Cabinet doors on a hospital trolley are latched by a cam inside, turned through 90° from outside by this part. Datum: the door's outer face, on the turning axis.

- The door has a 10.3 mm bore, 14.5 mm deep. Around it, at 11 mm radius, are four grooves 90° apart: 5 mm radially, 3 mm wide, 0.7 deep, with 35° flanks.
- The cam's socket runs from 17.7 to 28 mm inside, narrowing from 10.27 to 10.06 mm across, with flats 8.27 to 8.06 apart. A 4.2 × 16 screw comes through its 3 mm end wall.
- A spring pulls the part inwards with 14 N, rising to 20 N when it is lifted 0.7 mm.
- 50 N on the cam, 32 mm off the axis.
- Gloved fingers, 20 N at most; no unlatching by vibration.
- Stand no more than 30 mm off the door.
- Alcohol and alkaline wipes.
- 10,000 a year.

Acetal suits a part that must turn, click and carry a small shaft: it slides well and is stiffer than PP. Knob, collar and spindle are one injection moulding.

Four ridges under the 28 mm collar fit the door's grooves. With 14° of friction, lifting them out takes 14 to 20 N × 11 mm × tan 49° = 0.18 to 0.25 N m. A 64 mm wing turns that into 8 N at one tip, easy in gloves but enough to resist shaking.

The spindle is 10 mm thick, with 8 mm flats where the cam sits and a 3.3 mm pilot for its screw. The cam's load bends it by 50 × 32 = 1.6 N m, about 17 MPa.

The wing stands 23 mm off the door. Its sides are dished to a 3 mm web so that it cools evenly. The mould parts in the wing's plane, and one slide forms the spindle.

The model, in FreeCAD:

```python
"""Knob. Turns about z, which points out of the door; the wing lies in the plane x = 0.

The door's outer face is at z = 8 (FACE), so z = 0 lies 8 mm inside it.
"""

import math

import FreeCAD as App
import Part
from FreeCAD import Vector

WALL = 3
DRAFT = 1
RIB_DRAFT = 0.6
PILOT = 3.3
FACE = 8
WING_L = 64
WING_H = 22
WING_T = 7
COLLAR = 28
WING_RIB_Y, WING_HOLE_Y = 11, 21
SPINDLE = 10
FLATS = 8
SPINDLE_END = -20
BEARING_END = -6.5
TOOTH = (5, 3)
TOOTH_R = 11
TOOTH_H = 0.7
TOOTH_FLANK = 35

X = Vector(1, 0, 0)
Y = Vector(0, 1, 0)
Z = Vector(0, 0, 1)


def inset(height, taper):
    """How far a face with this taper, in degrees, leans in over the height."""
    return height * math.tan(math.radians(taper))


def tapered_block(length, width, height, taper):
    """Block centred on the origin that stands on z = 0 and narrows upwards."""
    wires = []
    for z, d in ((0, 0), (height, inset(height, taper))):
        x, y = length / 2 - d, width / 2 - d
        wires.append(Part.makePolygon([
            Vector(-x, -y, z),
            Vector(x, -y, z),
            Vector(x, y, z),
            Vector(-x, y, z),
            Vector(-x, -y, z),
        ]))
    return Part.makeLoft(wires, True, True)


def tapered_pin(radius, height, taper, base, direction):
    """Round pin that narrows from its base along the direction."""
    return Part.makeCone(radius, radius - inset(height, taper), height, base, direction)


def arc_radius(half_chord, rise):
    return (half_chord**2 + rise**2) / (2 * rise)


def outline(x, corners, centre, r):
    """Closed wire at x with corners of radius r about the given points.

    Straight sides join the points in order; an arc about centre leads over the top, back to the first.
    """
    first = (corners[0] - centre).normalize()
    last = (corners[-1] - centre).normalize()
    normals = [first]
    for a, b in zip(corners, corners[1:]):
        normals.append((b - a).cross(X).normalize())
    normals.append(last)

    edges = []
    for i, p in enumerate(corners):
        n, m = normals[i], normals[i + 1]
        edges.append(Part.Arc(p + n * r, p + (n + m).normalize() * r, p + m * r).toShape())
        if i < len(corners) - 1:
            edges.append(Part.LineSegment(p + m * r, corners[i + 1] + m * r).toShape())
    top = centre + Z * ((corners[0] - centre).Length + r)
    edges.append(Part.Arc(corners[-1] + last * r, top, corners[0] + first * r).toShape())
    return Part.Wire(edges).translated(X * x)


def detent_teeth():
    """Four ridges under the knob's collar; the wave spring draws them into like grooves in the door, upright and level."""
    tooth = tapered_block(*TOOTH, TOOTH_H, 90 - TOOTH_FLANK)
    tooth = tooth.rotated(Vector(), X, 180).translated(Vector(TOOTH_R, 0, FACE))
    return [tooth.rotated(Vector(), Z, angle) for angle in (0, 90, 180, 270)]


root = FACE + 1

radius = arc_radius(WING_L / 2, WING_H - 3)
centre = Vector(0, 0, root + WING_H - radius)
y = WING_L / 2 - 1.5
z = centre.z + math.sqrt((radius - 1.5) ** 2 - y**2)
corners = [Vector(0, -y, z), Vector(0, -y, root + 1.5), Vector(0, y, root + 1.5), Vector(0, y, z)]
wing = Part.makeLoft([
    outline(0, corners, centre, 1.5),
    outline(WING_T / 2, corners, centre, 1.5 - inset(WING_T / 2, 2)),
], True, True)

radius = arc_radius(WING_L / 2 - 2.5, WING_H - 4.5)
centre = Vector(0, 0, root + WING_H - 2.5 - radius)
z = root + 3
y = math.sqrt((radius - 1) ** 2 - (z - centre.z) ** 2)
corners = [Vector(0, -y, z), Vector(0, y, z)]
dish = Part.makeLoft([
    outline(WING_T / 2, corners, centre, 1),
    outline(WALL / 2, corners, centre, 1 - inset((WING_T - WALL) / 2, 10)),
], True, True)

half = wing.makeFillet(1.2, [e for e in wing.Edges if e.BoundBox.XMin > WING_T / 4])
half = half.cut(dish)
rib = tapered_block(17, 2, 6, 3).rotated(Vector(), Y, 90)
half = half.multiFuse([
    rib.translated(Vector(0, -WING_RIB_Y, root + 8.5)),
    rib.translated(Vector(0, WING_RIB_Y, root + 8.5)),
    tapered_pin(13 / 2, 9, 3, Vector(0, 0, root + 6), X),
])
half = half.cut(tapered_pin(9 / 2, 9 - WALL / 2, DRAFT, Vector(9, 0, root + 6), -X))
for s in (-1, 1):
    half = half.cut(
        tapered_pin(5 / 2, WING_T / 2, 3, Vector(WING_T / 2, s * WING_HOLE_Y, root + 6.5), -X)
    )

profile = Part.makePolygon([
    Vector(0, 0, SPINDLE_END),
    Vector(SPINDLE / 2 - 0.5, 0, SPINDLE_END),
    Vector(SPINDLE / 2, 0, SPINDLE_END + 0.5),
    Vector(SPINDLE / 2, 0, FACE),
    Vector(COLLAR / 2, 0, FACE),
    Vector(COLLAR / 2, 0, FACE + 1.8),
    Vector(0, 0, FACE + 2.2),
    Vector(0, 0, SPINDLE_END),
])
spindle = Part.Face(profile).revolve(Vector(), Z, 360)

knob = half.fuse(half.mirror(Vector(), X)).removeSplitter()
knob = knob.fuse(spindle).multiFuse(detent_teeth())
for s in (-1, 1):
    knob = knob.cut(Part.makeBox(
        2, SPINDLE, BEARING_END - SPINDLE_END,
        Vector(s * (FLATS / 2 + 1) - 1, -SPINDLE / 2, SPINDLE_END),
    ))
knob = knob.cut(
    tapered_pin(PILOT / 2, FACE - SPINDLE_END, RIB_DRAFT, Vector(0, 0, SPINDLE_END), Z)
)

result = knob.removeSplitter()
Part.show(result)
```
